This side plate links the top bridge of a prosthetic ankle to the ankle joint and carries the control board. The datum is the middle of the bridge's top. The plate meets the bridge 14.5 mm below it, with M4 screws 24.5 mm out to the side, 8 mm ahead and 14 mm behind, and 3 mm dowels 24 mm out, 3 and 31 mm behind.

The ankle axis lies 20 mm behind and 103 mm below. A 15 mm flanged bush, 5 mm long, goes in there from the inner side, whose face is 20.5 mm out. It brings up to 2 kN. An encoder magnet faces outwards on that axis, 25.5 mm out. The 1.6 mm board's inner face belongs 2.3 mm beyond it. Three capacitors at 12 mm pitch stand on the board's back, and two 3 mm leads with 12.9 × 3.9 mm plugs must reach its front. The bridge's side is 30 mm out. Use is indoors, near sweat; five a year.

The bush load and the threads call for a strong plate, and the board needs a pocket that reaches the ankle axis. I mill it from 7075-T6 and anodise it clear against sweat.

The plate is 9.5 mm thick and flush with the bridge. A pocket 2.2 mm deep puts the board at its distance from the magnet and 0.6 mm below the outer face. Behind the board a second pocket saves weight and leaves 5 mm of plate. Around the ankle the full 7.3 mm remains, more than the bush's length, and the bore runs through so that the encoder sees the magnet.

At the joint with the bridge the plate flares to 12.7 mm. The M4 threads are 9 mm deep there. A 12 × 36 mm window takes the capacitors, and a 5 × 17 mm slot lets each plug through with its lead attached. Four M2 threads hold the board.

CAD program (CadQuery, mm):

```python
"""Board cheek."""

import math
import cadquery as cq

ANKLE = (20, -103)
LEAD_IN = 0.4
DOWEL_ROOM = 0.6  # drilled beyond a reamer's end
HALF_WIDTH = 30
CHEEK_X, PLAIN_CHEEK_X = -20.5, 24.5  # inner faces
SIDE_OUTLINE = [(-26, 0, 6), (-28, -77, 22), (17, -122, 12), (41, -103, 8), (35, 0, 6)]  # y, z, corner radius
BRIDGE_T, SEAM_Z, ARCH_R = 13, -14.5, 8.5
EDGE_R_BOARD = 4
RIB_X = -17
FLARE_X = RIB_X - 0.3
WINDOW_R = 2.1
CHEEK_SCREWS = [(-24.5, -8), (-24.5, 14)]
CHEEK_THREAD = 9
CHEEK_DOWELS = [(-24, 3), (-24, 31)]
CHEEK_DOWEL_D, CHEEK_DOWEL_L = 3, 10
BUSH_D = 15
BOARD_INSET = 5.4
BOARD_TOP = -16.5
BOARD_PLAY = 0.4
BOARD_R = 3
BOARD_X, RELIEF_X = -27.8, -25.5  # the ledge under the board, and the floor of the lightening pocket behind it
RELIEF = [(-13, -29, 4), (-13, -73, 8), (6, -92, 4), (23, -92, 4), (23, -29, 4)]
BOARD_SCREWS = [(-17.5, -31), (26, -20.5), (-18, -56), (30.5, -88)]
BOARD_THREAD = 4.1
RESERVE, RESERVE_PITCH, RESERVE_CANS = (15, -67), 12, 3  # capacitors on the board's back stand in a window of the cheek
LEAD_SLOT = (27.5, -35)
LEAD_SLOT_W = 5
LEAD_SLOT_L = 17
PITCH = {1.6: 0.35, 2: 0.4, 2.5: 0.45, 3: 0.5, 4: 0.7, 5: 0.8, 6: 1, 8: 1.25}
DOWN = (0, 0, -1)
RIGHT = (1, 0, 0)
LEFT = (-1, 0, 0)


def rounded(corners):
    """A sketch through corners (u, v, radius)."""
    points = [(u, v) for u, v, _ in corners]
    sketch = cq.Sketch().polygon([*points, points[0]])
    for u, v, radius in corners:
        if radius:
            sketch = sketch.reset().vertices(cq.selectors.NearestToPointSelector((u, v, 0))).fillet(radius)
    return sketch.reset()


def slab(sketch, start, end):
    """Extrudes a (y, z) sketch between two x positions."""
    return cq.Workplane("YZ", origin=(start, 0, 0)).placeSketch(sketch).extrude(end - start)


def below(z):
    """Everything under a height."""
    return cq.Workplane("XY", origin=(0, 0, z)).rect(200, 200).extrude(-200)


def hole(at, way, d, depth, lead=0.0, point=False):
    """A hole from at along way, with a lead-in chamfer, and a flat bottom or a drill's point."""
    mouth = [(0, 0), (d / 2 + lead, 0), (d / 2, lead)] if lead else [(0, 0), (d / 2, 0)]
    tip = depth + point * d / 2 * math.tan(math.radians(20))
    tool = cq.Workplane("XZ").polyline([*mouth, (d / 2, depth), (0, tip)]).close().revolve(360, (0, 0), (0, 1))
    return cq.Workplane(obj=tool.val().moved(cq.Plane(origin=at, normal=way).location))


def tapped(at, way, d, depth):
    """A blind thread at its major diameter, drilled three pitches deeper."""
    return hole(at, way, d, depth).union(hole(at, way, d - PITCH[d], depth + 3 * PITCH[d], point=True))


def reamed(at, way, d, depth, lead=0.0):
    return hole(at, way, d, depth, lead).union(hole(at, way, d - 0.2, depth + DOWEL_ROOM, point=True))


def board_pocket():
    """Room for the board, whose outline follows the cheek's."""
    return (
        slab(rounded(SIDE_OUTLINE), -HALF_WIDTH, BOARD_X)
        .faces("<X")
        .wires()
        .toPending()
        .offset2D(BOARD_PLAY - BOARD_INSET)
        .extrude(BOARD_X + HALF_WIDTH, combine=False)
        .intersect(below(BOARD_TOP + BOARD_PLAY))
        .edges("|X and >Z")
        .fillet(BOARD_R + BOARD_PLAY)
    )


def arch():
    """The opening between the cheeks, in (x, z)."""
    return rounded([(CHEEK_X, -BRIDGE_T, ARCH_R), (PLAIN_CHEEK_X, -BRIDGE_T, ARCH_R), (PLAIN_CHEEK_X, -130, 0), (CHEEK_X, -130, 0)])


def window(at, width, height):
    """An opening through the cheek, centred on (y, z)."""
    return (
        cq.Workplane("YZ", origin=(BOARD_X, *at))
        .rect(width, height)
        .extrude(-BOARD_X)
        .edges("|X")
        .fillet(WINDOW_R)
    )


cheek = (
    slab(rounded(SIDE_OUTLINE), -HALF_WIDTH, FLARE_X)
    .faces("<X")
    .edges()
    .fillet(EDGE_R_BOARD)
    .cut(cq.Workplane("XZ").placeSketch(arch()).extrude(50, both=True))
    .intersect(below(SEAM_Z))
    .cut(board_pocket())
    .cut(slab(rounded(RELIEF), BOARD_X, RELIEF_X))
    .cut(window(LEAD_SLOT, LEAD_SLOT_W, LEAD_SLOT_L))
    .cut(window(RESERVE, RESERVE_PITCH, RESERVE_CANS * RESERVE_PITCH))
    .cut(hole((CHEEK_X, *ANKLE), LEFT, BUSH_D, CHEEK_X - BOARD_X, LEAD_IN))
)
for x, y in CHEEK_SCREWS:
    cheek = cheek.cut(tapped((x, y, SEAM_Z), DOWN, 4, CHEEK_THREAD))
for x, y in CHEEK_DOWELS:
    cheek = cheek.cut(reamed((x, y, SEAM_Z), DOWN, CHEEK_DOWEL_D, CHEEK_DOWEL_L / 2, 0.3))
for y, z in BOARD_SCREWS:
    cheek = cheek.cut(tapped((BOARD_X, y, z), RIGHT, 2, BOARD_THREAD))

result = cheek
```
